The right rear wheel of a small race car turns on the axle and is driven through a ball differential beside it. The hub links wheel and differential. Distances are in mm along the axle from the car's centre.

- It runs on two ball bearings, 5 x 11 x 5, side by side from 43.5 to 53.5. Their inner rings are 6.9 outside and must stay free of the hub.
- It carries a hardened washer, 12 x 26 x 1, its back at 43.5, square to the bearings. The gear around it has a recess of 31 diameter and a web face at 42.2.
- A thrust bearing of 10 outside presses the hub inward at 58 with 325 N. Its springs and M5 nut follow, reached from outside.
- Wheel: 13.1 bore, inner face at 62, three M3 screws on 10.5 radius.
- Loads: 33 N at 74; 0.2 N m.
- One a year.

Everything here is round and must share one axis, so the hub is turned from aluminium 6061. It is lighter than steel and takes M3 threads.

The bearing seat is 10.985 mm, a press fit, inside a 15 mm barrel with 2 mm of wall. Behind it a web from 53.5 to 58 has a 7.5 mm bore. It stops the outer ring and clears the inner one. The same web takes the thrust bearing's 325 N on its other side, in a 10.3 mm room open to the outside. The nut lies almost wholly beyond the hub's end, where a socket spanner reaches it.

At the gear end a 29 mm disc fits the 31 mm recess. A seat of 26.05 mm, 0.6 mm deep, centres the washer and stays 0.7 mm clear of the gear's web. Washer face and bearing seat are cut in one chucking, so they are square.

The wheel sits on a 13 mm spigot against a 27 mm flange. That is 6 mm thick, for full M3 threads.

The model, in CadQuery:

```python
"""Right hub."""

import cadquery as cq

LEAD_IN = 0.3
WHEEL_BEARING = (5, 11, 5)
HUB_SEAT_D = WHEEL_BEARING[1] - 0.015
SPUR_AT = 41
DIFF_BALL_D = 3
RING_OUT = 26
RING_T = 1
RING_SEAT = 0.6
DIFF_D = 29
RING_OFF = DIFF_BALL_D / 2 + RING_T  # from the spur's middle to the back of a ring
HUB_BARREL_D, HUB_FLANGE_D, HUB_FLANGE_T, HUB_FACE, SPIGOT_D, SPIGOT_L = 15, 27, 6, 62, 13, 2.5
HUB_SCREWS, HUB_SCREW_R = 3, 10.5
THRUST_AT = 58
THRUST_D = 10

RING_SEAT_D = RING_OUT + 0.05


def hub_outside():
    """From the barrel to the end of the spigot that centres the wheel."""
    end = HUB_FACE + SPIGOT_L
    return [
        (HUB_BARREL_D / 2, HUB_FACE - HUB_FLANGE_T),
        (HUB_FLANGE_D / 2, HUB_FACE - HUB_FLANGE_T),
        (HUB_FLANGE_D / 2, HUB_FACE),
        (SPIGOT_D / 2, HUB_FACE),
        (SPIGOT_D / 2, end - LEAD_IN),
        (SPIGOT_D / 2 - LEAD_IN, end),
    ]


RIGHT_HUB_FROM, RIGHT_DISC_T, THRUST_BORE = SPUR_AT + RING_OFF, 3, THRUST_D + 0.3
RIGHT_SEAT_TO, RIGHT_WEB_BORE = RIGHT_HUB_FROM + 2 * WHEEL_BEARING[2], 7.5

seat, back = HUB_SEAT_D / 2, RIGHT_HUB_FROM
hub = (
    cq.Workplane("XZ")
    .polyline([
        (seat + LEAD_IN, back),
        (RING_SEAT_D / 2, back),
        (RING_SEAT_D / 2, back - RING_SEAT),
        (DIFF_D / 2, back - RING_SEAT),
        (DIFF_D / 2, back + RIGHT_DISC_T),
        (HUB_BARREL_D / 2, back + RIGHT_DISC_T),
        *hub_outside(),
        (THRUST_BORE / 2, HUB_FACE + SPIGOT_L),
        (THRUST_BORE / 2, THRUST_AT),
        (RIGHT_WEB_BORE / 2, THRUST_AT),
        (RIGHT_WEB_BORE / 2, RIGHT_SEAT_TO),
        (seat, RIGHT_SEAT_TO),
        (seat, back + LEAD_IN),
    ])
    .close()
    .revolve(360, (0, 0, 0), (0, 1, 0))
)
screws = (
    cq.Workplane("XY")
    .workplane(offset=HUB_FACE)
    .polarArray(HUB_SCREW_R, 0, 360, HUB_SCREWS)
    .circle(1.5)  # M3
    .extrude(-HUB_FLANGE_T)
)

result = hub.cut(screws)
```
